This part closes the front of a fire robot's upper hull and carries two lamps and a driving camera. From the middle of its front face at the lower edge, the lamps' M20 stems lie 150 mm to each side and 49 mm up, the camera's M20 stem lies on the centre line 42 mm up, and the deck lid's underside is 96 mm up and must not touch this part, because spacers further in set the lid's height and the squeeze of its gasket. Inside it are welded a ledge at the bottom and a frame near the top, both 462 mm wide with 5 mm corner radii, while 4 mm side walls with outer faces 470 mm apart begin 60 mm behind the front; it meets spray, heat and knocks, and we need 120 a year.

One strip of 4 mm S235, laser-cut and folded twice into a U, makes the front and both corners. Separate plates would need a weld on each exposed corner; here the joints move 60 mm back, onto the flat sides, where they butt against walls of the same thickness.

- **Width:** 470 mm outside, which leaves 462 mm inside for ledge and frame. The inner bend radius of 5 mm matches their corners.
- **Height:** 94 mm, so the top edge stays 2 mm below the lid. Welding distortion can then use up some of that gap before it disturbs the gasket.
- **Holes:** three of 20.3 mm take the M20 stems with 0.3 mm of play. They are cut in the flat, and the lamp holes end more than 60 mm from the bends, so folding does not distort them.

The piece is painted after welding.

The model, in FreeCAD:

```python
"""Front band. x runs rearward and z up; the middle of the front face's lower edge lies at (-440, 0, 428)."""

import FreeCAD as App
import Part
from FreeCAD import Vector

WIDE_PANEL_HOLE = 20.3
LEDGE_Z = 428
DECK_Z = 530
HULL_T = 4
BEND_R = 5
NOSE_X = -440
BAND_Y = 235
BAND_LEG = 60
LID_T = 6
LID_Z = DECK_Z - LID_T
BAND_TOP = LID_Z - 2
LAMP_Y = 150
LAMP_Z = 477
EYE_Z = 470
REAR = Vector(1, 0, 0)


def rounded_block(x, half_width, length, radius):
    """A block as high as the band, with its two upright front edges rounded."""
    block = Part.makeBox(length, 2 * half_width, BAND_TOP - LEDGE_Z, Vector(x, -half_width, LEDGE_Z))
    edges = [e for e in block.Edges
             if e.BoundBox.ZLength > 1 and abs(e.CenterOfMass.x - x) < 0.01]
    return block.makeFillet(radius, edges)


def holes(places, d, depth):
    return [Part.makeCylinder(d / 2, depth, place, REAR) for place in places]


def make_front_band():
    outside = rounded_block(NOSE_X, BAND_Y, BAND_LEG, BEND_R + HULL_T)
    inside = rounded_block(NOSE_X + HULL_T, BAND_Y - HULL_T, BAND_LEG, BEND_R)
    front = outside.cut(inside)
    places = [Vector(NOSE_X, y, z) for y, z in ((-LAMP_Y, LAMP_Z), (0, EYE_Z), (LAMP_Y, LAMP_Z))]
    return front.cut(holes(places, WIDE_PANEL_HOLE, HULL_T))


result = make_front_band()
Part.show(result)
```
